The rear hood of a small excavator lifts off for repairs. You have its right side panel. Heights are from the deck's top, widths from the machine's centre plane, lengths rearward from the panel's front edge, where a 4 mm seam parts it from the front hood. The deck's edge is 338 mm out. Screws come up through the deck at 54 and 254 mm, both 322 mm out; M6 nuts must stay on the panel. The hood's roof comes down to 560 mm height at 368 mm out. The rear panel meets yours along a line from 332 mm at that height to 308 mm at the deck. Both are welded on. The rear panel's edge, like the front hood's side, stands 368 mm out down to 92 mm height and leans in from there to 338 mm at the deck. Equipment inside reaches 300 mm out; two 12 mm battery leads, 196 and 236 mm back, bow out further, to at least 324 mm, between about 500 and 600 mm height. Rain, knocks and vibration; 300 a year.

The roof ends 30 mm further out than the deck. One flat sheet could lean across that, but at 92 mm height it would miss the rear panel's edge and the front hood's side by 25 mm, and it would have no flange for the nuts. I bend it twice from one blank of 2 mm DC01: laser and brake need no tool of their own at 300 a year.

The wall stands upright, 368 mm out, from 560 mm down to 92 mm. Below that a skirt leans in to the deck's edge. Then a flange, 26 mm wide, turns inward and lies on the deck. The two bends also stiffen the lower half, which takes most knocks.

Two 8.75 mm holes in the flange take self-clinching M6 nuts. They stay in place when the screws are drawn from below, so nobody has to reach inside. The holes lie 10 mm from the flange's free edge.

That edge lies 312 mm out and clears the equipment by 12 mm. An unbroken flange would catch the two battery leads by at least 12 mm as the hood is lifted off or put back, and one narrow enough to miss them would have its edge run through the nuts' holes. So the laser cuts the flange away beside the leads, from 184 to 245 mm back. Only the skirt's foot passes them there, 338 mm out: 14 mm beyond a bow of 324 mm, and still 4 mm beyond one of 334 mm. Lengthwise the cut clears the front lead by 6 mm and the rear one by 3 mm, so the hood must be lifted straight. I can't cut further back: the rear nut's centre is 9 mm from the cut, about the least that such a nut needs.

The cut takes the bend with it, as the brake can't fold a lip that short. The skirt ends there 4 mm above the deck and just outside its edge, so rain that runs down it drips clear.

The rear edge follows the rear panel's lean, and the top edge is straight, so both weld seams need no fitting.

The part in build123d (millimetres):

```python
"""Tail side right. Measured from the ground under the machine's slew axis: x forward, z up, the right side at -y.
The deck's top lies at z = 360, the panel's front edge at x = -376."""

import math
from build123d import *

BEAM_Z = (56, 245)
PEDESTAL_H = 23
SEAT_T = 17
PAD_T = 5
RING_Z = BEAM_Z[1] + PEDESTAL_H + SEAT_T
RING_H = 45
RING_STEP = 10
DECK_T, DECK_Z = 15, RING_Z + RING_H + RING_STEP + PAD_T
DECK_TOP = DECK_Z + DECK_T
HOOP_X = -374
SHEET = 2
HOOD_HALF = 368
HOOD_FOOT_HALF = 338
HOOD_FLANGE = 26
HOOD_CREASE = 920
HOOD_SKIRT = 452
HOOD_FOOT = DECK_TOP + SHEET
SEAM_X = HOOP_X
SEAM_GAP = 4
TAIL_CREASE = (-708, HOOD_CREASE)
TAIL_FOOT = (-684, HOOD_FOOT)
HOOD_SCREW_X, HOOD_SCREW_Y = {"front": (-320, -60, 200), "rear": (-630, -430)}, 322
TOP = (Align.CENTER, Align.CENTER, Align.MAX)
CUT = Mode.SUBTRACT
SIDES = (-1, 1)


def between(a, b, x):
    """The second value on the line from a to b where the first is x."""
    return a[1] + (b[1] - a[1]) * (x - a[0]) / (b[0] - a[0])


def sink(d, depth, *places):
    """Holes of this depth under these places; here they go through the sheet."""
    with Locations(*places):
        Cylinder(d / 2, depth, align=TOP, mode=CUT)


def folded(facets, inside, thickness=SHEET, radius=SHEET):
    """A sheet that lies on these flat facets, away from the point inside, bent where two of them share an edge."""
    facets, solids = [[Vector(p) for p in facet] for facet in facets], []
    flats = [list(facet) for facet in facets]
    areas = [sum((a.cross(b) for a, b in zip(f, f[1:] + f[:1])), Vector()).normalized() for f in facets]
    normals = [n if n.dot(f[0] - Vector(inside)) > 0 else -n for n, f in zip(areas, facets)]
    edges = [(k, i, (i + 1) % len(f)) for k, f in enumerate(facets) for i in range(len(f))]
    for k, i, j in edges:
        a, b = facets[k][i], facets[k][j]
        for m, p, q in edges:
            if m > k and a in (facets[m][p], facets[m][q]) and b in (facets[m][p], facets[m][q]):
                along, angle = (b - a).normalized(), normals[k].get_angle(normals[m])
                back = radius * math.tan(math.radians(angle / 2))
                inward = {n: areas[n].cross(facets[n][v] - facets[n][u]).normalized() for n, u, v in ((k, i, j), (m, p, q))}
                ends = []
                for end, sign in ((a, 1), (b, -1)):
                    corners = [(n, facets[n].index(end)) for n in (k, m)]
                    leaving = [(facets[n][(c + s) % len(facets[n])] - end, n) for n, c in corners for s in SIDES]
                    short = max(0, *(sign * back * e.dot(along) / e.dot(inward[n]) for e, n in leaving if e.dot(inward[n]) > 1e-6))
                    ends.append(end + along * (sign * short))
                    for n, c in corners:
                        flats[n][c] = ends[-1] + inward[n] * back
                root = [e + inward[k] * back for e in ends]
                section = Face(Wire.make_polygon([*root, *(r + normals[k] * thickness for r in root[::-1])]))
                solids.append(Solid.revolve(section, angle, Axis(root[0] - normals[k] * radius, normals[k].cross(normals[m]))))
    solids += [Solid.extrude(Face(Wire.make_polygon(f)), n * thickness) for f, n in zip(flats, normals)]
    return solids[0].fuse(*solids[1:], tol=1e-5) if solids[1:] else solids[0]


HOOD_INSIDE = (-300, 0, 700)
REAR_X = SEAM_X - SEAM_GAP / 2
TAIL_SKIRT = (between(TAIL_CREASE[::-1], TAIL_FOOT[::-1], HOOD_SKIRT), HOOD_SKIRT)
CLINCH_HOLE = 8.75  # self-clinching nut M6
LEAD_CUT = (-621, -560)  # no flange here, so that the hood lifts past the battery leads


def at_y(point, y):
    return point[0], y, point[1]


profile = [(REAR_X, HOOD_CREASE), TAIL_CREASE]
skirt = (TAIL_SKIRT[0], REAR_X)
foot = (TAIL_FOOT[0], REAR_X)
screws = HOOD_SCREW_X["rear"]

skirt_line, foot_line = [(x, -HOOD_HALF, HOOD_SKIRT) for x in skirt], [(x, -HOOD_FOOT_HALF, HOOD_FOOT) for x in foot]
rim = [(x, HOOD_FLANGE - HOOD_FOOT_HALF, HOOD_FOOT) for x in foot]
with BuildPart() as side:
    add(folded([skirt_line + [at_y(p, -HOOD_HALF) for p in profile], skirt_line + foot_line[::-1], foot_line + rim[::-1]], HOOD_INSIDE))
    sink(CLINCH_HOLE, SHEET, *[(x, -HOOD_SCREW_Y, HOOD_FOOT) for x in screws])
    with Locations((sum(LEAD_CUT) / 2, -HOOD_FOOT_HALF, DECK_TOP)):
        Box(LEAD_CUT[1] - LEAD_CUT[0], 3 * HOOD_FLANGE, 4 * SHEET, mode=CUT)  # up to 4 mm over the deck, just above the bend

result = side.part
```
